- Ends a robot's forearm: holds two motors and the tilting head. 400 a year; IP65.
- Datum: wrist centre, x forward, y along the tilt axis, mm.
- Forearm tube, 135 across: face at x −300, spigot 84 × 3, eight M6 on a 102 circle, 6 dowel. A lead grommet, 76 across and squeezed to 4, sits just ahead of the spigot.
- Tilt reducer: face y 90, flange 138, pilot 113, twelve M5 on a 126 circle.
- Opposite bearing: 100 outside, y −84 to −94.
- Head: 134 wide, 72 radius, with a nose 130 across to x 85 and 114 beyond; swings ±130°.
- Motors: 60 square, 160 long, 195 with the plugs on their rear ends, lying across. Plates on y 106 at x −157.4 and y −106 at x −232.4, each with four M5 on 26 × 84.
- Belt covers: on y ±106, seven M4 each.
- User's valves: a pad on top, 70 × 100, at x −190.
- Zero gauge: bridges head and far cheek at zero tilt; a 4 mm hole in the cheek's rim at y 88, under the tilt axis.
- Load: up to 1,500 N·m bending at the neck, at the elbow drive's peak; an estimated 3,000 in a hard stop.

One casting has to be a motor case, a fork and a neck. A356 keeps it light at the far end of the arm; cores form the motor room and the fork.

The motors lie side by side, 75 mm apart, so their 60 mm frames clear each other by 15. Each goes in through a window in its own side, and both sides are faced at y ±106 for plates and covers. Walls round the motors are about 7 mm.

The fork is 144 wide inside, 5 mm clear of the head on each side. Its root is a wedge cut back from x −95, so the nose passes at full tilt. The far cheek swells to 160 across, round the reducer. Both tilt seats are finished in one set-up, because they share one axis.

At the neck, eight M6 at 10 kN keep the joint face, 84 to 135 across, closed up to 80 kN × (0.135² + 0.084²) / (8 × 0.135) m = 1.9 kN·m, above the drive's 1.5. A hard stop can open it for a moment, so the screws need a check after one. The seal still has to be tested.

The part in FreeCAD (millimetres):

```python
"""Wrist housing."""

import math
import FreeCAD as App
import Part
from FreeCAD import Vector

STOCK, DRAFT, LEAD_IN = 3, 1.5, 0.5  # on castings: machining stock and draft; chamfer at seats
TIGHT = 0.02
PITCH = {4: 0.7, 5: 0.8, 6: 1}
ZERO_MARK = 4
J5_FLANGE, J5_PILOT = 138, 113
J5_CASE_PCD, J5_CASE_COUNT, J5_CASE_M = 126, 12, 5
FOREARM_D = 135
NECK_X = -300
NECK_SPIGOT = 84
NECK_BORE = 66
NECK_PCD, NECK_COUNT, NECK_M = 102, 8, 6
SPIGOT_H = 3
BUNG_D = 76
BUNG_SET = 4
HOUSING_R, HOUSING_REAR, HOUSING_SIDE, HOUSING_WALL, FORK_GAP, CHEEK_R = 66, -224, 106, 7, 72, 80
FORK_ROOT = [(-92, 0, 12), (-155, -90), (140, -90), (140, 90), (-155, 90)]  # clears the nose at full tilt
J5_MOTOR_X, J6_MOTOR_X = -157.4, -232.4  # for belts of 450 and 600
MOTOR_WINDOW = 68
J5_FACE_Y = 90
J5_BEARING_D = 100


def plane(origin, x_dir, z_dir):
    return App.Placement(origin, App.Rotation(x_dir, z_dir.cross(x_dir), z_dir, "ZXY"))


def near(y, x=0, z=0):
    return plane(Vector(x, y, z), Vector(1, 0, 0), Vector(0, -1, 0))


def far(y, x=0, z=0):
    return plane(Vector(x, y, z), Vector(1, 0, 0), Vector(0, 1, 0))


def front(x, y=0, z=0):
    return plane(Vector(x, y, z), Vector(0, 1, 0), Vector(1, 0, 0))


def rear(x, y=0, z=0):
    return plane(Vector(x, y, z), Vector(0, -1, 0), Vector(-1, 0, 0))


def put(shape, at):
    return shape.transformed(at.toMatrix())


def polar(r, degrees):
    return r * math.cos(math.radians(degrees)), r * math.sin(math.radians(degrees))


def circle_of(pcd, count, start=0):
    return [polar(pcd / 2, start + 360 * k / count) for k in range(count)]


def case_points(pcd, count):
    return circle_of(pcd, count, 180 / count)


def corners_of(w, h, x=0, y=0):
    return [(x + i * w / 2, y + j * h / 2) for i, j in ((1, 1), (-1, 1), (-1, -1), (1, -1))]


def box_of(w, h, r, x=0, y=0):
    return [(*p, r) for p in corners_of(w, h, x, y)]


def drawn_in(height, angle=DRAFT):
    return abs(height) * math.tan(math.radians(angle))


def inset(points, by):
    """The corners of an anticlockwise outline, each side moved inward."""
    moved = []
    for a, p, b in zip(points[-1:] + points[:-1], points, points[1:] + points[:1]):
        u = (Vector(*p[:2]) - Vector(*a[:2])).normalize()
        v = (Vector(*b[:2]) - Vector(*p[:2])).normalize()
        shift = Vector(-u.y - v.y, u.x + v.x, 0) * (by / (1 + u.dot(v)))
        moved.append((p[0] + shift.x, p[1] + shift.y, *(max(r - by * math.copysign(1, u.cross(v).z), 2) for r in p[2:])))
    return moved


def outline(points):
    """A closed wire. A corner's third number rounds it, or chamfers it if negative."""
    corners = []
    for a, p, b in zip(points[-1:] + points[:-1], points, points[1:] + points[:1]):
        corner, size = Vector(*p[:2]), p[2] if len(p) > 2 else 0
        u, v = (Vector(*a[:2]) - corner).normalize(), (Vector(*b[:2]) - corner).normalize()
        back, middle = -size, None
        if size > 0:
            half = u.getAngle(v) / 2
            back = size / math.tan(half)
            middle = corner + (u + v).normalize() * (size / math.sin(half) - size)
        corners.append((corner + u * back, middle, corner + v * back))
    edges = []
    for (start, middle, end), following in zip(corners, corners[1:] + corners[:1]):
        if middle:
            edges.append(Part.Arc(start, middle, end).toShape())
        elif (end - start).Length > 1e-6:
            edges.append(Part.LineSegment(start, end).toShape())
        if (following[0] - end).Length > 1e-6:
            edges.append(Part.LineSegment(end, following[0]).toShape())
    return Part.Wire(edges)


def turned(section, at):
    """Revolves a section of (radius, z) about the plane's normal."""
    solid = Part.Face(outline(section)).revolve(Vector(0, 0, 0), Vector(0, 1, 0), 360)
    upright = App.Placement(Vector(0, 0, 0), App.Rotation(Vector(1, 0, 0), 90))
    return put(solid, at * upright)


def prism(points, at, height):
    return put(Part.Face(outline(points)).extrude(Vector(0, 0, height)), at)


def tapered(points, at, height, edge=0, angle=DRAFT):
    """A drafted prism, with its top edge rounded."""
    top = outline(inset(points, drawn_in(height, angle))).translated(Vector(0, 0, height))
    body = Part.makeLoft([outline(points), top], True, True)
    if edge:
        body = body.makeFillet(edge, [e for e in body.Edges if all(v.Z > height - 1e-3 for v in e.Vertexes)])
    return put(body, at)


def blend(part, feature, radius):
    """Joins a feature to the part and rounds the corners where they meet."""
    joined = part.fuse(feature).removeSplitter()
    old = Part.makeCompound(part.Edges + feature.Edges)
    corners = []
    for e in joined.Edges:
        middle = e.valueAt((e.FirstParameter + e.LastParameter) / 2)
        if Part.Vertex(middle).distToShape(old)[0] > 1e-3:
            corners.append(e)
    return joined.makeFillet(radius, corners)


CLEAR, DRILL_POINT = 9, 0.3  # machining reaches CLEAR above a face; a drill's point is 0.3 d long


def holes(at, points, wall):
    """Cutters for a pattern of holes, from the (diameter, depth) of each step."""
    section, top = [(0, STOCK)], STOCK
    for d, depth in wall:
        section += [(d / 2, top), (d / 2, -depth)]
        top = -depth
    section.append((0, top - DRILL_POINT * wall[-1][0]))
    return [turned(section, at * App.Placement(Vector(x, y, 0), App.Rotation())) for x, y in points]


def drilled(at, points, d, depth):
    return holes(at, points, [(d, depth)])


def tapped(at, points, m, depth):
    pitch = PITCH[m]
    return holes(at, points, [(m, depth), (round(m - pitch + 0.001, 1), depth + 2 * pitch)])


def reamed(at, points, d, depth):
    return holes(at, points, [(d, depth), (round(d - 0.2, 1), depth + 0.5)])


def dowel_seat(at, points, d, depth):
    return reamed(at, points, d - TIGHT, depth)


def zero_mark(at):
    return reamed(at, [(0, 0)], ZERO_MARK, ZERO_MARK)


FIT = True


def seat(at, steps):
    """A stepped bore; steps: (d, depth), or (d, depth, FIT) for H7."""
    section, top = [(0, CLEAR)], CLEAR
    for d, depth, *fit in steps:
        section += [(d / 2, top, -LEAD_IN) if fit else (d / 2, top), (d / 2, -depth)]
        top = -depth
    return [turned(section + [(0, top)], at)]


def facing(at, x0, x1, y0, y1):
    return [prism(corners_of(x1 - x0, y1 - y0, (x0 + x1) / 2, (y0 + y1) / 2), at, 2 * CLEAR)]


def cheek_outline(shrink=0):
    """The rim of a side in x and z."""
    x, r = HOUSING_REAR, HOUSING_R - shrink
    return Part.Wire([
        Part.LineSegment(Vector(x, -r, 0), Vector(0, -r, 0)).toShape(),
        Part.Arc(Vector(0, -r, 0), Vector(r, 0, 0), Vector(0, r, 0)).toShape(),
        Part.LineSegment(Vector(0, r, 0), Vector(x, r, 0)).toShape(),
        Part.Arc(Vector(x, r, 0), Vector(x - r, 0, 0), Vector(x, -r, 0)).toShape(),
    ])


def side_plane(side, y, x=0):
    return far(y, x) if side > 0 else near(-y, x)


def cover_screws(side):
    r = HOUSING_R - 6
    nose = [polar(CHEEK_R - 5, a) for a in (-50, 50)] if side > 0 else [polar(r - 1, a) for a in (-45, 45)]
    return [(HOUSING_REAR - r, 0), *[(x, z) for x in (-195, -80) for z in (-r, r)], *nose]


PLATE_SLOTS = corners_of(26, 84)
CHEEK_POCKET = [(-93, -48, 7), (-34, -48, 7), (-60, 0, 30), (-34, 48, 7), (-93, 48, 7)]


def neck_section(x, half_w, half_h, r):
    return put(outline(box_of(2 * half_w, 2 * half_h, r)), front(x))


def housing_outside():
    reach, r = HOUSING_SIDE + STOCK, FOREARM_D / 2
    half = Part.makeLoft([cheek_outline(-drawn_in(HOUSING_SIDE, 1.2)), cheek_outline().translated(Vector(0, 0, reach))], True, True)
    part = put(half, side_plane(-1, 0)).fuse(put(half, side_plane(1, 0))).removeSplitter()
    height = reach - FORK_GAP
    cheek = Part.makeCone(CHEEK_R + 1, CHEEK_R + 1 - drawn_in(height), height)
    part = blend(part, put(cheek, far(FORK_GAP)), 10)
    # The neck flares from the round tube into the housing
    neck = Part.makeLoft([
        neck_section(NECK_X - STOCK, r, r, r - 1),
        neck_section(NECK_X + 22, r + 5, r - 0.5, r - 3),
        neck_section(NECK_X + 50, r + 20, r - 2, 56),
        neck_section(NECK_X + 80, r + 34, r - 4, 44),
    ], True, False, False, 8)
    part = blend(part, neck, 10)
    for side in (-1, 1):  # the pad for the user's valves
        pad = tapered(box_of(70, 24, 4, HOUSING_REAR + 34, -side * (HOUSING_R - 6)), side_plane(side, 0), 50, 3, 1.2)
        part = part.fuse(pad).removeSplitter()
    part = part.cut(tapered(CHEEK_POCKET, far(-reach - 1), reach - FORK_GAP - 7, 4, 3))
    return part.cut(prism(FORK_ROOT, near(FORK_GAP), 2 * FORK_GAP))


def housing_room():
    # The motor room, with its ways out
    inner, side_wall = HOUSING_R - HOUSING_WALL, HOUSING_SIDE - 12
    room = [
        prism([(HOUSING_REAR - inner + 6, -inner, 50), (-144, -inner, 6), (-101, 0, 6), (-144, inner, 6), (HOUSING_REAR - inner + 6, inner, 50)], near(side_wall), 2 * side_wall),
        turned([(0, NECK_X - 36), (NECK_BORE / 2, NECK_X - 35), (NECK_BORE / 2, NECK_X + 15), (NECK_BORE / 2 + 18, NECK_X + 30), (NECK_BORE / 2 + 18, NECK_X + 50), (0, NECK_X + 50)], front(0)),
    ]
    for side, x in ((-1, J6_MOTOR_X), (1, J5_MOTOR_X)):
        room.append(tapered(box_of(MOTOR_WINDOW + 2, MOTOR_WINDOW + 2, 8), side_plane(side, side_wall - 8, x), 50))
    return room


part = housing_outside()
for space in housing_room():
    part = part.cut(space)

# Fixture holes, under the far cover
features = [drilled(far(HOUSING_SIDE + STOCK, J6_MOTOR_X), corners_of(40, 48), 8, 17)]
for side, motor_x, steps in (
    (-1, J6_MOTOR_X, [(J5_BEARING_D + 4, 0), (J5_BEARING_D, HOUSING_SIDE - FORK_GAP + 1, FIT)]),
    (1, J5_MOTOR_X, [(J5_FLANGE + 1, HOUSING_SIDE - J5_FACE_Y), (J5_PILOT, HOUSING_SIDE - FORK_GAP + 1, FIT)]),
):
    face = side_plane(side, HOUSING_SIDE)
    features += [
        facing(face, HOUSING_REAR - HOUSING_R - 4, CHEEK_R + 4, -CHEEK_R - 4, CHEEK_R + 4),
        seat(face, steps),
        tapped(face, cover_screws(side), 4, 10),  # cover screws
        tapped(side_plane(side, HOUSING_SIDE, motor_x), PLATE_SLOTS, 5, 15),  # plate screws
    ]
features += [
    # Case screws
    tapped(far(J5_FACE_Y), case_points(J5_CASE_PCD, J5_CASE_COUNT), J5_CASE_M, 12),
    # Neck seat, screws and dowel
    seat(rear(NECK_X), [(FOREARM_D + 6, 0), (NECK_SPIGOT, SPIGOT_H + 1, FIT), (BUNG_D, SPIGOT_H + BUNG_SET)]),
    tapped(rear(NECK_X), case_points(NECK_PCD, NECK_COUNT), NECK_M, 15),
    dowel_seat(rear(NECK_X), [(-NECK_PCD / 2, 0)], 6, 10),
    # Zero mark
    zero_mark(plane(Vector(0, FORK_GAP + 16, -CHEEK_R - 0.6), Vector(0, 1, 0), Vector(0, 0, -1))),
]
for cutters in features:
    part = part.cut(cutters)

result = part.removeSplitter()
Part.show(result)
```
